This is the side wall of a robot's control cabinet that holds the main door.

- Datum: lower front corner; x to the rear, z up.
- The hood that it closes runs along the top at z = 877 as far as x = 340, slopes down at 30° to x = 620, then drops to the floor. Its bends have a 4 mm outside radius. The wall lies flush with the hood's outer faces.
- The front edge is at x = 0, the lower edge at z = 0.
- The door is 508 × 654 mm, its middle at x = 297, z = 379. It closes flush, with an even gap of 2 to 4 mm.
- A frame of 40 × 40 × 3 angle stands behind the opening and carries the door, about 7 kg, and its seal.
- Indoor dust. 200 a year.

The frame is welded behind the opening and stiffens this wall, which passes the door's weight on to the cabinet: 2 mm DC01, laser-cut, with no bends.

The outline follows the hood, with 4 mm radii at the two upper rear corners to match its bends. A sharp corner there would stand proud of the hood.

The opening is 514 × 660 mm, which leaves 3 mm round the door. Its corners have a 1 mm radius, so the gap stays even there too. The narrowest strip left is about 39 mm, between the opening's upper rear corner and the slope. The front strip is 40 mm, and the frame's 3 mm leg fits behind it.

The model, in build123d:

```python
"""Door side. The datum, its lower front corner, lies at x = 100, y = 195 here; y is up, and z points out of the cabinet."""

import math
from build123d import *

TUBE_H = 100
BASE_UNDER = 90
BASE_TOP = BASE_UNDER + TUBE_H
DECK_T = 5
DECK = BASE_TOP + DECK_T
COLUMN_X = 200
SHEET, BEND_R = 2, 2
BEND_OUT = BEND_R + SHEET
CABINET_FRONT = COLUMN_X / 2
CABINET_REAR = 720
CABINET_TOP = 1072
SLOPE, SLOPE_X = 30, 440
SLOPE_LENGTH = (CABINET_REAR - SLOPE_X) / math.cos(math.radians(SLOPE))
SLOPE_END = CABINET_TOP - SLOPE_LENGTH * math.sin(math.radians(SLOPE))
OPENING_X, OPENING_Z, OPENING_W, OPENING_H = 397, 574, 514, 660
HOOD_LINE = [(CABINET_FRONT, CABINET_TOP), (SLOPE_X, CABINET_TOP), (CABINET_REAR, SLOPE_END), (CABINET_REAR, DECK)]


def side_outline():
    with BuildSketch() as outline:
        Polygon((CABINET_FRONT, DECK), *HOOD_LINE[::-1], align=None)
        fillet(outline.vertices().filter_by(lambda v: v.X > CABINET_FRONT + 1 and v.Y > DECK + 1), BEND_OUT)
    return outline.sketch


def door_side_outline():
    with BuildSketch() as outline:
        add(side_outline())
        with Locations((OPENING_X, OPENING_Z)):
            RectangleRounded(OPENING_W, OPENING_H, 1, mode=Mode.SUBTRACT)
    return outline.sketch


with BuildPart() as side:
    extrude(door_side_outline(), SHEET)

result = side.part
```
